Warm air enters a washing bowl through an opening in its upright back wall. When the dryer is off, spray and splashes must not get in there; when it is on, the air has to pass. No power or control is available for this.

The opening is 14 mm wide and 21 mm high. Taking its top edge as zero, two blind bearing holes lie 2.3 mm above it and 0.6 mm in front of the wall, one each side. They are about 2.4 mm across. Their faces are 16.6 mm apart and their ends 23 mm apart. A round groove in line with the holes joins them across the wall; it is 2.55 mm across and about 0.7 mm deep at the middle, and gives the back of a pin room. The wall is slightly hollow: the 0.6 mm holds at its middle, and 8 mm to either side the wall stands 0.26 mm further forward. The bowl's two halves close over the part from the sides, so it can be laid in first.

The fan gives at most 225 Pa. Up to 60 degrees of swing is free. The part gets wet with urine and 39 °C water, and dries again. 500 a year.

Gravity can shut this opening and the air can lift it, if the part is light. I make a plate that hangs from its own pin, moulded in ABS as one piece, so there is no separate axle to lose or corrode.

The plate is 16 mm wide and reaches 24.5 mm down from the pin. It covers the opening by 1 mm at each side and by about 1 mm below. Splashes from the bowl push it against the wall, which shuts it tighter. But its back is flat and the wall is hollow, so it touches only along its two upright edges. Between them a slit stays open above and below the opening, 0.27 mm wide at the middle, and spray can get in there. So the plate as drawn misses that need. Its back must follow the wall: 0.26 mm thicker at the middle, falling off evenly to nothing at the sides. That adds 0.05 g, or under 2 Pa to the sum below.

At 1.2 mm thick the plate weighs about 0.5 g. Holding it at 60 degrees takes some 4 mN, or 14 Pa over the 294 mm² opening, a small share of the fan's pressure.

The pin is 2 mm across and 22 mm long. It is loose in its holes on purpose, so that dried residue does not seize it. The lower corners are rounded by 2 mm.

The part in CadQuery (millimetres):

```python
"""Air flap. The dryer's air lifts it; its weight and any splash from the bowl shut it. Drawn about the middle of its pin, with z up and x from the wall into the bowl."""

import cadquery as cq

SIDE = "XZ"  # sketches in x and z; heights run toward -y
END = "YZ"  # sketches in y and z; heights run toward +x

FLAP_PIN = 2
FLAP_HALF = 8
FLAP_LENGTH = 24.5

pin = cq.Workplane(SIDE).circle(FLAP_PIN / 2).extrude(FLAP_HALF + 3, both=True)

plate = (
    cq.Workplane(END)
    .workplane(offset=-0.33)
    .center(0, -FLAP_LENGTH / 2)
    .rect(2 * FLAP_HALF, FLAP_LENGTH)
    .extrude(0.87 + 0.33)
    .edges("|X and <Z")
    .fillet(2)
    .edges("|X and >Z")
    .fillet(0.5)
)

flap = pin.union(plate)

result = flap
```
